Upper arm for a toy robot, the same left and right. It turns on a pin at the shoulder and carries the elbow's axle.

Datum is the shoulder axis. There a 4.8 mm slit friction pin, with a sprung band 4.99 mm across, enters a piece one module (8 mm) thick; its 5.9 mm collar reaches in 0.8 mm, and its barb catches behind a shoulder 7.1 mm from the joint plane. The elbow's axis lies 14 mm ahead, square to the shoulder's. Its cross axle is 4.8 mm over the tips, 15.8 mm long and centred; it must not turn in your piece.

The forearm swings on the middle of that axle. It is 7.8 mm thick, and its rear corners sweep a radius of 5.3 mm.

The arm beyond the shoulder weighs under 10 g, so the joint must hold 3 N mm; children push it about by hand. 100,000 a year.

Two axes at right angles, 14 mm apart, give a fork: a round hub for the pin and two lobes for the axle. Loads are small, so ABS will do, and an injection mould parted at half height forms the hub's hole. Two slides form the cross holes from the sides.

The hub is 7.8 mm thick, with a 4.9 mm hole and counterbores for collar and barb. The pin's friction there, an estimated 10 N mm, holds the arm's 3 N mm.

The lobes are 3.8 mm thick and 8.1 mm apart, which leaves the forearm 0.15 mm a side. Their cross holes open outward for an easy start and grip over the inner 2.8 mm.

The web that joins the lobes stands 6 mm behind the elbow's axis, so the forearm's rear corners pass at 5.3 mm. A neck 3 mm wide and 7 mm high ties the web to the hub.

The model, in CadQuery:

```python
"""Shoulder fork. A pin hole along z, and two lobes that hold the elbow's axle along y."""

import math
import cadquery as cq

U = 8  # hole pitch
DRAFT = 0.6
SLOPE = math.tan(math.radians(DRAFT))
PLAY = 0.1  # each face stands this far inside its module
BEAM_H, THIN_H = 7.8, 3.9
BEAM_W = 7.4  # beam of the pin-and-beam system
HOLE = 4.9  # pin hole of the pin-and-beam system
SINK, SINK_DEPTH = 6.2, 0.8  # counterbore of the pin-and-beam system
AXLE_D, AXLE_ARM = 4.8, 1.84  # cross axle of the pin-and-beam system
GRIP, GRIP_LENGTH, CROSS_PLAY = 0.03, 4, 0.02
LEAD_IN = 0.3
UPPER_ARM = 14
FORK_GAP = 6


def turned(profile):
    """A solid of revolution from (radius, height) corners, with its mirror image below height 0."""
    profile = [*profile, *((r, -h) for r, h in reversed(profile) if h)]
    return cq.Workplane("XZ").polyline(profile).close().revolve(360, (0, 0, 0), (0, 1, 0))


def block(length, width, root, tip):
    """A rib, pad or pocket that narrows from its root to its tip."""
    lean = abs(tip - root) * SLOPE
    return (
        cq.Workplane("XY", origin=(0, 0, root))
        .rect(length, width)
        .workplane(offset=tip - root)
        .rect(length - 2 * lean, width - 2 * lean)
        .loft(ruled=True)
    )


def barrel(d=BEAM_W, height=BEAM_H):
    """A hub with draft to both sides of its middle."""
    return turned([(d / 2, 0), (d / 2 - height / 2 * SLOPE, height / 2), (0, height / 2)])


def pin_hole(height=BEAM_H):
    """Pin hole with a counterbore at each end."""
    floor = height / 2 - SINK_DEPTH
    return turned([(HOLE / 2, floor), (SINK / 2 - 0.02, floor), (SINK / 2, height / 2), (0, height / 2)])


def cross(z, more=0.0, more_y=0.0):
    """Section of a cross axle, with more added all round, but more_y at the two tips on y."""
    w = AXLE_ARM / 2 + more
    rx, ry = AXLE_D / 2 + more, AXLE_D / 2 + more_y
    x, y = math.sqrt(rx**2 - w**2), math.sqrt(ry**2 - w**2)
    return (
        cq.Workplane("XY", origin=(0, 0, z))
        .moveTo(x, w)
        .threePointArc((rx, 0), (x, -w))
        .lineTo(w, -w)
        .lineTo(w, -y)
        .threePointArc((0, -ry), (-w, -y))
        .lineTo(-w, -w)
        .lineTo(-x, -w)
        .threePointArc((-rx, 0), (-x, w))
        .lineTo(-w, w)
        .lineTo(-w, y)
        .threePointArc((0, ry), (w, y))
        .lineTo(w, w)
        .close()
        .val()
    )


def cross_bore(rows):
    """A cross hole through rows of (height, how much it is opened from the size that grips)."""
    sections = [cross(z, opened + CROSS_PLAY, opened - GRIP / 2) for z, opened in rows]
    return cq.Workplane(obj=cq.Solid.makeLoft(sections, True))


def axle_socket(depth=U, grip=GRIP_LENGTH):
    """Cross hole from its mouth at z = 0 down, here right through a lobe: a lead-in, a short guide with draft, and the part that grips."""
    return cross_bore([(0, LEAD_IN / 2), (-2 * LEAD_IN, (depth - grip) * SLOPE), (grip - depth, 0), (-depth, 0)])


lobe, half, web = U - PLAY - THIN_H / 2, BEAM_W / 2, 2.4
reach = FORK_GAP + web - PLAY

cheek = (
    block(reach + U / 2, THIN_H - 0.1, 0, half)
    .union(block(reach + U / 2, THIN_H - 0.1, 0, -half))
    .translate((UPPER_ARM + (U / 2 - reach) / 2, 0, 0))
    .intersect(
        cq.Workplane("XZ")
        .center(UPPER_ARM - U, 0)
        .slot2D(2 * U + BEAM_W, BEAM_W)
        .extrude(U, both=True)
    )
)

fork = barrel().union(cheek.translate((0, lobe, 0))).union(cheek.translate((0, -lobe, 0)))
for s in (1, -1):
    fork = fork.union(block(U / 2 + 0.6, 3, 0, s * (half - 0.2)).translate((U / 2 + 0.5, 0, 0)))
    fork = fork.union(
        block(web, 2 * lobe, 0, s * (half - 0.1)).translate((UPPER_ARM - FORK_GAP - web / 2, 0, 0))
    )

fork = fork.cut(pin_hole())
for s in (1, -1):
    fork = fork.cut(
        axle_socket(THIN_H + 0.2, 3)
        .rotate((0, 0, 0), (1, 0, 0), -90 * s)
        .translate((UPPER_ARM, s * U, 0))
    )

result = fork
```
